A driver's hand wheel sits on a pod in front of a thin ABS dashboard, and its forces must go to a steel stand behind that. The stand's face and the back of the 3 mm dashboard skin are 119 mm apart; four M6 screws, 80 mm apart across and 45 mm in height, run from 6.6 mm holes in the stand through the dashboard into the pod, and one of these parts surrounds each screw. A 300 N pull at the wheel's rim, 190 mm out from the dashboard, puts about 0.65 kN of push or pull on each; 800 are used a year.

A piece of tube, 16 mm outside with a 3 mm wall, sawn to 119 mm, fills the gap exactly. Its section of 122 mm² carries 0.65 kN at 5 MPa. A pull up or down at the rim also bends the four tubes where they meet the stand: 75 N on each, 119 mm out, puts 26 MPa on a section modulus of 341 mm³. With 16 MPa from the tightened screw that makes 47 MPa; S235 yields at 235 and is ample.

The weak member is the dashboard skin, which is squeezed between the tube's end and the pod. The screws are therefore tightened to only about 2 kN: 16 MPa on the ABS, and 22 with the driver's push added.

The 10 mm bore leaves 2 mm all round the screw, so the tube can be welded to the stand without a precise jig. Welded on, it can't drop out of reach behind the dashboard while the long screws are fed in.

The part in build123d (millimetres):

```python
"""Pod spacer. Carries the pod on the steel stand; the dashboard's skin is only squeezed between its end and the pod."""

import math
from build123d import *

DASH_X, DASH_T = (-572, -450), 3


def outline(*corners, mode=Mode.ADD):
    """A polygon; a corner (u, v, r) is rounded."""
    points, stops = [Vector(*c[:2]) for c in corners], []
    for k, corner in enumerate(corners):
        p, r = points[k], corner[2] if len(corner) > 2 else 0
        a, b = (points[k - 1] - p).normalized(), (points[(k + 1) % len(points)] - p).normalized()
        half = math.radians(a.get_angle(b)) / 2
        stops.append([p + a * (r / math.tan(half)), p + (a + b).normalized() * (r / math.sin(half) - r), p + b * (r / math.tan(half))] if r else [p])
    edges = []
    for here, after in zip(stops, stops[1:] + stops[:1]):
        edges += [Edge.make_three_point_arc(*here)] if len(here) > 1 else []
        edges += [Edge.make_line(here[-1], after[0])] if (here[-1] - after[0]).length > 1e-6 else []
    face = Face(Wire(edges))
    add(face if face.normal_at().Z > 0 else -face, mode=mode)


def turned(*profile, place=Location(), mode=Mode.ADD):
    """A body of revolution about z, from corners (diameter, z)."""
    with BuildSketch(Plane.XZ) as section:
        outline(*[(c[0] / 2, *c[1:]) for c in profile])
    add(place * Solid.revolve(section.sketch.face(), 360, Axis.Z), mode=mode)


def ring(bore, d, z0, z1, mode=Mode.ADD):
    turned((bore, z0), (d, z0), (d, z1), (bore, z1), mode=mode)


with BuildPart() as tube:
    ring(10, 16, 0, DASH_X[1] - DASH_X[0] - DASH_T)

result = tube.part
```
